- Connects a servo motor to the first sun gear of a wheel reducer, and carries the brake's disc.
- Datum: motor's mounting face; z points to the gears.
- Motor: plain 14 mm shaft to z 30; a pilot ends at z 3. The room is 50 mm wide up to z 18.5.
- A key can reach in only from the side, through a 9 mm hole at z 10.5, 11 mm off the axis.
- Brake: 24 mm bore, z 22 to 36; its disc, with a 20 mm square hole, runs at z 31.9 to 33.9 and slides. It is put on from the gear side.
- Ball bearing 17 x 26 x 5 mm at z 36 to 41; 17 mm lip seal at z 42 to 45.
- Sun shaft: 6.96 mm hexagon, z 35.5 to 47, must slide and tilt slightly. A 15 x 1 mm washer lies at z 46.
- 2.6 N m peak, 3,000 rpm. Gear grease must not reach the motor.
- 400 a year.

Brake and bearing are put on from the gear side, so the diameters fall in steps: a 34 mm clamp, a 23 mm neck, the bearing seat of 17.01 mm and the seal's track of 16.96 mm. One turned piece of 42CrMo4, 42.3 mm long, keeps them on one axis.

A smooth shaft needs a clamp. A 1.5 mm slit, with a cross cut over half the section at 13 mm, frees the jaw. One M5 screw, 11 mm off the axis, faces the access hole. At 6 kN and a friction of 0.12 it holds about 0.12 x 6,000 x 0.014 = 10 N m, against 2.6 N m.

The neck's end is milled to a 19.9 mm square, 4.5 mm long, on which the disc slides.

A 7 mm hexagon is broached through, with 0.04 mm of play for the sun shaft. The 14 mm bore runs 2.5 mm past the motor's shaft, which leaves room for a sealing disc against the grease.

The part in FreeCAD (millimetres):

```python
"""Coupling. Its Z = 0 is the clamp's end face, at the brief's z 4; a station U_... is the brief's z less 14.5."""

import math

import FreeCAD as App
import Part
from FreeCAD import Vector

EDGE, FINE_EDGE = 0.5, 0.3  # broken edges
SLIP = 0.04  # a pilot's clearance, off the shaft
CLEAR = {3: 3.4, 4: 4.5, 5: 5.5, 6: 6.6, 8: 9.0}
COUNTERBORE = {5: 10, 6: 11}
BLOCK_T = 45
RECESS_DEPTH = 18.5
MOTOR_POCKET_DEPTH = 8
MAIN_BEARING = (70, 90, 10)  # 6814
INPUT_BEARING = (17, 26, 5)  # 6803
LIP_SEAL, INPUT_SEAL = (75, 90, 8), (17, 23, 3)  # DIN 3760, and the ring that keeps the grease off the brake
SUN_WASHER = (9.1, 15, 1)
MOTOR_PILOT_L = 3
MOTOR_SHAFT_D = 14
MOTOR_SHAFT_L = 30
BRAKE_HUB_D = 23
BRAKE_SQUARE = 20
BRAKE_SQUARE_L = 4.5
BRAKE_PLAY = 0.1
BRAKE_POCKET = 17.5
U_MOTOR = -BLOCK_T / 2 + MOTOR_POCKET_DEPTH
U_SPINDLE = BLOCK_T / 2 - RECESS_DEPTH
SPINDLE_FLANGE_T = 8
U_HUB = U_SPINDLE + SPINDLE_FLANGE_T + 1
U_REAR_BEARING = U_HUB + LIP_SEAL[2] + 0.5
U_SECOND = U_REAR_BEARING + MAIN_BEARING[2] + 1
U_INPUT_BEARING = U_SPINDLE + BRAKE_POCKET
U_INPUT_SHOULDER = U_INPUT_BEARING + INPUT_BEARING[2]
U_INPUT_SEAL = U_INPUT_SHOULDER + 1
CLAMP_D, CLAMP_L, CLAMP_JAW_L, CLAMP_SLIT = 34, 17, 13, 1.5
CLAMP_SCREW_OFFSET, CLAMP_SCREW_SEAT, WASHER_RECESS, WASHER_PLAY = 11, 6, 0.3, 0.2
INPUT_SEAT_D, INPUT_SHOULDER_D, COUPLING_NOSE_D = INPUT_BEARING[0] + 0.01, 19, INPUT_SEAL[0] - SLIP  # k5, and the seal's track
HEX_AF = 7
U_COUPLING = U_MOTOR + MOTOR_PILOT_L + 1
U_SQUARE_END = U_INPUT_BEARING - 1
U_COUPLING_FLOOR = U_MOTOR + MOTOR_SHAFT_L + 2.5
U_COUPLING_END = U_SECOND - SUN_WASHER[2]


def from_station(origin, *corners):
    """The corners (diameter, station, edge) of a turned piece, measured from its own back face."""
    return [(d, u - origin, *edge) for d, u, *edge in corners]


# The hexagon's pilot bore is 1 under size, and its chamfer is deeper by as much on the radius.
COUPLING = from_station(
    U_COUPLING,
    (MOTOR_SHAFT_D, U_COUPLING, EDGE), (CLAMP_D, U_COUPLING, EDGE), (CLAMP_D, U_COUPLING + CLAMP_L, EDGE),
    (BRAKE_HUB_D, U_COUPLING + CLAMP_L), (BRAKE_HUB_D, U_SQUARE_END, FINE_EDGE), (INPUT_SHOULDER_D, U_SQUARE_END),
    (INPUT_SHOULDER_D, U_INPUT_BEARING), (INPUT_SEAT_D, U_INPUT_BEARING), (INPUT_SEAT_D, U_INPUT_SHOULDER), (COUPLING_NOSE_D, U_INPUT_SEAL),
    (COUPLING_NOSE_D, U_COUPLING_END + WASHER_RECESS, FINE_EDGE), (SUN_WASHER[1] + WASHER_PLAY, U_COUPLING_END + WASHER_RECESS),
    (SUN_WASHER[1] + WASHER_PLAY, U_COUPLING_END), (HEX_AF - 1, U_COUPLING_END, EDGE + 0.5), (HEX_AF - 1, U_COUPLING_FLOOR),
    (MOTOR_SHAFT_D, U_COUPLING_FLOOR))


def half_section(corners):
    """The face that a turned piece is revolved from."""
    points = [Vector(d / 2, 0, z) for d, z, *_ in corners]
    outline = []
    for i, (d, z, *edge) in enumerate(corners):
        p = points[i]
        if edge:
            for neighbour in (points[i - 1], points[(i + 1) % len(points)]):
                outline.append(p + (neighbour - p).normalize() * edge[0])
        else:
            outline.append(p)
    return Part.Face(Part.makePolygon(outline + outline[:1]))


coupling = half_section(COUPLING).revolve(Vector(0, 0, 0), Vector(0, 0, 1), 360)

# The brake's square
square = BRAKE_SQUARE - BRAKE_PLAY
z = U_SQUARE_END - U_COUPLING - BRAKE_SQUARE_L
around = Part.makeCylinder(BRAKE_HUB_D, BRAKE_SQUARE_L, Vector(0, 0, z))
around = around.cut(Part.makeBox(square, square, BRAKE_SQUARE_L, Vector(-square / 2, -square / 2, z)))
coupling = coupling.cut(around)

# The hexagon, with flats on +x and -x
r = HEX_AF / 2 / math.cos(math.radians(30))
angles = [math.radians(30 + 60 * i) for i in range(6)]
points = [Vector(r * math.cos(a), r * math.sin(a), 0) for a in angles]
hexagon = Part.Face(Part.makePolygon(points + points[:1]))
coupling = coupling.cut(hexagon.extrude(Vector(0, 0, U_SECOND - U_COUPLING)))

# The clamp's slits
coupling = coupling.cut(Part.makeBox(CLAMP_D, CLAMP_SLIT, CLAMP_JAW_L, Vector(0, -CLAMP_SLIT / 2, 0)))
coupling = coupling.cut(Part.makeBox(CLAMP_D, 2 * CLAMP_D, CLAMP_SLIT, Vector(0, -CLAMP_D, CLAMP_JAW_L)))

# The clamp's screw: thread, clearance and seat
across = Vector(CLAMP_SCREW_OFFSET, 0, CLAMP_JAW_L / 2)
start = across + Vector(0, -CLAMP_D / 2, 0)
coupling = coupling.cut(Part.makeCylinder(5 / 2, CLAMP_D, start, Vector(0, 1, 0)))
coupling = coupling.cut(Part.makeCylinder(CLEAR[5] / 2, CLAMP_D / 2, start, Vector(0, 1, 0)))

seat = across + Vector(0, -CLAMP_SCREW_SEAT, 0)
r = COUNTERBORE[5] / 2
top, bottom = seat + Vector(0, 0, r), seat + Vector(0, 0, -r)
out = Vector(CLAMP_D / 2, 0, 0)
slot = Part.Wire([
    Part.Arc(top, seat + Vector(-r, 0, 0), bottom).toShape(),
    Part.LineSegment(bottom, bottom + out).toShape(),
    Part.LineSegment(bottom + out, top + out).toShape(),
    Part.LineSegment(top + out, top).toShape(),
])
coupling = coupling.cut(Part.Face(slot).extrude(Vector(0, -CLAMP_D / 2, 0)))

result = coupling.removeSplitter()
Part.show(result)
```
